Close the open rear end of a small drone's battery case, after the cells and their wires are in. The case is a tube with 1.1 mm walls, 18.3 mm high, 21 mm wide near its foot and 20.3 mm near its top, with corners bevelled by 1.6 mm below and 1.85 mm above; it is split lengthwise into two shells, and its end is cut square. The user pulls the 42 g battery out by this end, and it may fall 2 m with the aircraft. The enclosure has to meet UL 94 V-0 and need not be opened again. Wires inside want a little room behind the cut. Yearly need: 50,000.

Since nobody opens the case again, the cap is cemented, which needs neither screws nor snap hooks. PC-ABS takes cement well, and meets the flame requirement in a grade that is listed V-0 at 1 mm or thinner, as the spigot is 1 mm thick; many grades reach V-0 only from 1.5 mm. It is injection moulded, parted at the joint face.

Outside, the cap continues the tube's section for 2.9 mm, and a 1 mm chamfer round its end takes off the edge that fingers and floors meet. The end wall is 1.2 mm thick.

A spigot reaches 1 mm into the tube. It is 1 mm thick and stands 0.1 mm off the tube's walls, which is the bond line. It aligns the cap, ties the two shells together at their ends and adds cemented area that works in shear when the battery is pulled. The cap is hollow inside the spigot, which leaves the wires 1.7 mm behind the cut.

CAD program (build123d, mm):

```python
"""Pack cap, in the aircraft's coordinates: the case is cut at y = -48.8, its foot lies at z = 20, and the cap's closed end faces -y."""

import math
from build123d import *

DECK_TOP = 20
PACK_REAR = -51.7
PACK_SEAM_Y = -48.8
PACK_UNDER, PACK_TOP, PACK_WALL = DECK_TOP, 38.3, 1.1
PACK_HALF, PACK_HALF_TOP, PACK_BEVEL = 10.5, 10.15, 1.85


def across_x(half):
    """An outline from its right half."""
    return [*half, *[(-p[0], *p[1:]) for p in reversed(half) if p[0]]]


def outline(corners):
    """A face through corners (u, v), or (u, v, r) where the corner is rounded."""
    ends = []
    for before, corner, after in zip([corners[-1], *corners], corners, [*corners[1:], corners[0]]):
        here = Vector(*corner[:2])
        if len(corner) == 2:
            ends.append([here])
            continue
        a, b = (Vector(*before[:2]) - here).normalized(), (Vector(*after[:2]) - here).normalized()
        half, r = math.radians(a.get_angle(b)) / 2, corner[2]
        ends.append([here + a * (r / math.tan(half)), here + (a + b).normalized() * (r / math.sin(half) - r), here + b * (r / math.tan(half))])
    edges = []
    for this, following in zip(ends, [*ends[1:], ends[0]]):
        edges += [Edge.make_three_point_arc(*this)] if len(this) == 3 else []
        edges += [Edge.make_line(this[-1], following[0])] if (this[-1] - following[0]).length > 1e-6 else []
    return Face(Wire(edges))


def along_y(corners, y0, y1):
    """A front view (x, z) drawn from y0 to y1."""
    return Solid.extrude(Plane.XZ.offset(-y0) * outline(corners), (0, y1 - y0, 0))


def pack_section(inset=0):
    """Across the pack; with an inset, inside its wall."""
    low, top, k = PACK_UNDER + inset, PACK_TOP - inset, inset * 0.4
    return across_x([(PACK_HALF_TOP - PACK_BEVEL - k, top), (PACK_HALF_TOP - inset, PACK_TOP - PACK_BEVEL - k), (PACK_HALF - inset, PACK_UNDER + 1.6 + k), (PACK_HALF - 1.6 - k, low)])


def cap_room():
    return along_y(pack_section(PACK_WALL + 1.1), PACK_REAR + PACK_WALL + 0.1, PACK_SEAM_Y + 2)


with BuildPart() as cap:
    add(along_y(pack_section(), PACK_REAR, PACK_SEAM_Y))
    chamfer(cap.edges().group_by(Axis.Y)[0], 1)
    add(along_y(pack_section(PACK_WALL + 0.1), PACK_SEAM_Y - 0.5, PACK_SEAM_Y + 1))  # spigot
    add(cap_room(), mode=Mode.SUBTRACT)

result = cap.part
```
